Something must hold down the 20 kg battery of a driverless truck, yet come off in a minute when the battery is changed. The battery is 294 mm long and sits between two upright plates, each with one M5 thread in its top edge, 320 mm apart. The battery rests on soft foam and stands 2 mm above those edges until pressed down. On its lid a terminal box ends 17 mm to one side of the line between the threads, and a carrying handle begins 19 mm to the other. The part has to lift straight out through a slot of 338 x 34 mm in the cover above. Allow for a jolt that throws the battery up with its own weight. 200 a year.

A flat bar across the battery's lid is enough, held by one M5 screw at each end. It is laser-cut from S235 and zinc-plated, with no bends, because both supports and the pressed-down lid lie at one height. Tightening the screws squeezes the foam by 2 mm, which keeps the battery from rattling.

At 30 mm wide it passes between terminal box and handle with 2 and 4 mm to spare. At 334 mm long it leaves 2 mm at each end of the slot above.

The jolt sets the thickness. Taken as 196 N at mid-span, it bends the bar with 196 x 320/4 = 15.7 N m. A 30 x 5 mm section then sees 125 MPa, about half of yield, and less in practice because the lid spreads the load. The corners are rounded to 5 mm for the fitter's hands.

The part in build123d (millimetres):

```python
"""Battery strap."""

from build123d import *

CLEAR = {3: 3.4, 4: 4.5, 5: 5.5, 6: 6.6, 8: 9, 10: 11}  # ISO 273 medium
PLATE_T = 8
BULKHEAD_X = 156
DECK_SCREW_X = BULKHEAD_X + PLATE_T / 2
STRAP_W = 30
STRAP_T = 5
STRAP_L = 2 * DECK_SCREW_X + 14


def grid(size, at=(0, 0)):
    """The corners of a rectangle of holes; a size of 0 gives a pair."""
    return [(at[0] + x, at[1] + y) for x in sorted({-size[0] / 2, size[0] / 2}) for y in sorted({-size[1] / 2, size[1] / 2})]


def circles(spots, d):
    with Locations(*spots):
        Circle(d / 2, mode=Mode.SUBTRACT)


with BuildPart() as part:
    with BuildSketch():
        RectangleRounded(STRAP_L, STRAP_W, 5)
        circles(grid((2 * DECK_SCREW_X, 0)), CLEAR[5])
    extrude(amount=STRAP_T)

result = part.part
```
